- Clamps a threaded sleeve to the side frame of a child's toilet ladder. Parents undo four of them to change the step's height.
- Datum: the seat for the head, a round recess 28 mm across and 2.5 mm deep in the frame's outer face. Below it is a 3 mm floor with a 12.4 mm hole.
- The sleeve presses on the floor's other side. Its thread is a single turn with a 3 mm pitch, centred 19.5 mm below the datum, in a bore of 12.4 mm.
- The sleeve's bore is open for 33 mm beyond the floor.
- Tension when tightened by coin: about 400 N. Hinge loads go through the sleeve.
- Damp bathroom; no sharp edges outside.
- 600,000 a year, six per product.

Because the sleeve takes the hinge loads, this screw only has to clamp, and a moulded one will do. Acetal is strong enough, doesn't rust, and comes out of a many-cavity mould with its thread finished.

The thread is 12 mm across with a 3 mm pitch and a groove 1.3 mm deep, coarse enough for two mould splits to form cleanly. The shank is 26.5 mm long, so the thread runs well past the sleeve's single turn.

A solid 12 mm shank would sink as it cooled, so a pin cores it to 4.8 mm. What is left at the thread's root is a ring of 9.4 by 4.8 mm, or 51 mm²: 400 N gives 8 MPa.

The head is 27 mm wide, to spread the clamping force over the thin floor. It is 3.2 mm thick, stands 0.7 mm out of the recess and has a rounded edge. A slot 2.4 mm wide and 2 mm deep takes a coin, so no special tool has to be kept.

CAD program (CadQuery, mm):

```python
"""Screw."""

import math
import cadquery as cq

PIN_DRAFT = 0.5  # on the core's bore
THREAD_D, THREAD_PITCH, THREAD_DEEP, THREAD_FLANK, THREAD_FLAT = 12, 3, 1.3, 30, 0.7
HEAD_D = 27
HEAD_T = 3.2
SCREW_L = 26.5
SCREW_CORE = 4.8
SLOT_W, SLOT_DEEP = 2.4, 2  # in the head, takes a coin or a flat key


def slope(degrees):
    return math.tan(math.radians(degrees))


def post(d, height, draft):
    """A round post of diameter d on z = 0, which narrows upward by the draft."""
    return cq.Workplane(obj=cq.Solid.makeCone(d / 2, d / 2 - height * slope(draft), height))


def round_head(d):
    return post(d, HEAD_T, 3).faces(">Z").edges().fillet(1.5)


def thread_turn():
    """The screw's groove over one turn; it rises from z = 0 on the x axis."""
    root, out, flat = THREAD_D / 2 - THREAD_DEEP, THREAD_D / 2 + 0.5, THREAD_FLAT / 2
    wide = flat + (out - root) * slope(THREAD_FLANK)
    helix = cq.Wire.makeHelix(THREAD_PITCH, THREAD_PITCH, root)
    return (
        cq.Workplane("XZ")
        .polyline([(root, -flat), (out, -wide), (out, wide), (root, flat)])
        .close()
        .sweep(cq.Workplane(obj=helix), isFrenet=True)
    )


screw = (
    cq.Workplane("XY")
    .circle(THREAD_D / 2)
    .extrude(-SCREW_L)
    .faces("<Z")
    .edges()
    .chamfer(1)
    .rotate((0, 0, 0), (0, 0, 1), 45)
)
for k in range(3, math.ceil(SCREW_L / THREAD_PITCH) + 2):
    screw = screw.cut(thread_turn().translate((0, 0, -k * THREAD_PITCH)))
screw = screw.union(round_head(HEAD_D))

slot = cq.Workplane("XY", origin=(0, 0, HEAD_T - SLOT_DEEP)).box(
    0.7 * HEAD_D, SLOT_W, SLOT_DEEP, centered=(True, True, False)
)
screw = screw.cut(slot)
screw = screw.cut(post(SCREW_CORE, SCREW_L - 0.5, PIN_DRAFT).translate((0, 0, -SCREW_L)))

result = screw
```
